One body has to carry both a suction cup and a gripper on a robot's flange. Sixty a year, dry rooms.

Zero is the flange face; z points away from the robot.

- Flange: 40 mm across, 20 mm recess with 5 mm of free depth, four M5 threads 8 mm deep on a 31.5 mm circle at 45°, 5 mm pin hole at y = 15.75.
- Suction stem: on the axis at z = 72, with an M10 thread 16 mm long, sealed by a 14 mm ring. The cup's lip ends at z = 138. Vacuum reaches the stem from an M5 fitting on the +y side at z = 54.
- Gripper: on a flat at y = −22.5. It is 54 mm round, centred at z = 48, with M4 threads 10 mm deep at z = 28 and 42.

Tools and load together weigh 3 kg. Allow 30 N sideways at the cup's lip.

The cup needs an end face and the gripper a flat side, so the holder is a 45 mm square bar of 6061-T6. One end is turned to a 40 mm neck, 16 mm long, with a 3 mm spigot for the flange's recess. The four long edges are milled to a 4 mm radius, and the rest is drilling.

All holes have to miss each other. The four M5 flange screws sit at z = 18.5, at the bottom of 9.5 mm holes that open at the far end, where a key can reach. That gives an M5 × 25 screw 6.5 mm of thread. The stem's M10 thread runs down the middle for 17 mm, and its drilling ends at z = 50.

Vacuum enters at z = 54 and meets that drilling, so no plugs are needed. The gripper's screws cross below it, at z = 28 and 42. Their heads are sunk 13 mm, which leaves 32 mm under them.

A pressed 5 mm pin clocks the holder. The side load puts 30 × 138 / (2 × 22.3) = 93 N on each flange screw.

The part in FreeCAD (millimetres):

```python
"""Tool holder. The stem goes into its end, the gripper onto -y, the vacuum in on +y."""

import math
import FreeCAD as App
import Part
from FreeCAD import Vector

CORE = {2.5: 2.05, 3: 2.5, 4: 3.3, 5: 4.2, 6: 5, 8: 6.8, 10: 8.5, 12: 11, 16: 14, 20: 18.5}
CLEAR = {2.5: 2.9, 3: 3.4, 4: 4.5, 5: 5.5, 6: 6.6, 8: 9, 10: 11}
SPOT = {2.5: 5.2, 3: 6.5, 4: 8.2, 5: 9.5, 6: 11.5, 8: 14.5, 10: 18}  # counterbores
SLIP, TIGHT = 0.02, -0.02  # SLIP comes off the spigot's diameter; TIGHT makes the reamed hole smaller than its pin
LEAD = 0.5  # lead-in chamfers
UP, DOWN, INWARD = Vector(0, 0, 1), Vector(0, 0, -1), Vector(0, -1, 0)  # the ways that holes go


def ring(pcd, count, start=0):
    return [(pcd / 2 * math.cos(a), pcd / 2 * math.sin(a)) for a in (math.radians(start + 360 * k / count) for k in range(count))]


def on(points, z=0):
    return [Vector(x, y, z) for x, y in points]


def turned(profile):
    """Revolves a profile of (radius, z) about z."""
    points = [Vector(r, 0, z) for r, z in profile]
    face = Part.Face(Part.makePolygon(points + points[:1]))
    return face.revolve(Vector(0, 0, 0), Vector(0, 0, 1), 360)


def hole(body, places, way, d, depth):
    for place in places:
        body = body.cut(Part.makeCylinder(d / 2, depth, place, way))
    return body


def thread(body, places, way, m, depth):
    """A thread that runs through, or into a hole that is there."""
    return hole(body, places, way, m, depth)


def counterbore(body, places, way, m, grip, sink):
    """The places are the seats of the heads."""
    body = hole(body, places, -way, SPOT[m], sink)
    return hole(body, places, way, CLEAR[m], grip)


FLANGE_D, FLANGE_RECESS, FLANGE_HOLES, FLANGE_PIN = 40, (20, 8), ring(31.5, 4, 45), [(0, 15.75)]  # ISO 9409-1-31.5-4-M5
HOLDER, HOLDER_NECK, HOLDER_LONG, HOLDER_GRIP = 45, 16, 72, 18.5
STEM_THREAD = 16
HOLDER_AIR = 54
GRIPPER_SCREWS = (28, 42)
HOLDER_PILOT, GRIPPER_GRIP = 3, 32
HOLDER_PORT = [Vector(0, HOLDER / 2, HOLDER_AIR)]
GRIPPER_SEATS = [Vector(0, GRIPPER_GRIP - HOLDER / 2, z) for z in GRIPPER_SCREWS]
PILOT_R = (FLANGE_RECESS[0] - SLIP) / 2
HOLDER_END = [
    (0, -HOLDER_PILOT),
    (PILOT_R - LEAD, -HOLDER_PILOT),
    (PILOT_R, -HOLDER_PILOT + LEAD),
    (PILOT_R, 0),
    (FLANGE_D / 2, 0),
    (FLANGE_D / 2, HOLDER_NECK),
]


def holder_block():
    block = Part.makeBox(HOLDER, HOLDER, HOLDER_LONG - HOLDER_NECK, Vector(-HOLDER / 2, -HOLDER / 2, HOLDER_NECK))
    return block.makeFillet(4, [e for e in block.Edges if e.BoundBox.ZLength > 1])


holder = turned([*HOLDER_END, (0, HOLDER_NECK)])
holder = holder.fuse(holder_block()).removeSplitter()
holder = counterbore(holder, on(FLANGE_HOLES, HOLDER_GRIP), DOWN, 5, HOLDER_GRIP, HOLDER_LONG - HOLDER_GRIP)
holder = hole(holder, on(FLANGE_PIN), UP, 5 + TIGHT, 7)
holder = hole(holder, on([(0, 0)], HOLDER_LONG), DOWN, CORE[10], HOLDER_LONG - HOLDER_AIR + 4)
holder = thread(holder, on([(0, 0)], HOLDER_LONG), DOWN, 10, STEM_THREAD + 1)
holder = hole(holder, HOLDER_PORT, INWARD, CORE[5], HOLDER / 2)
holder = thread(holder, HOLDER_PORT, INWARD, 5, 7)
holder = counterbore(holder, GRIPPER_SEATS, INWARD, 4, GRIPPER_GRIP, HOLDER - GRIPPER_GRIP)

result = holder
Part.show(result)
```
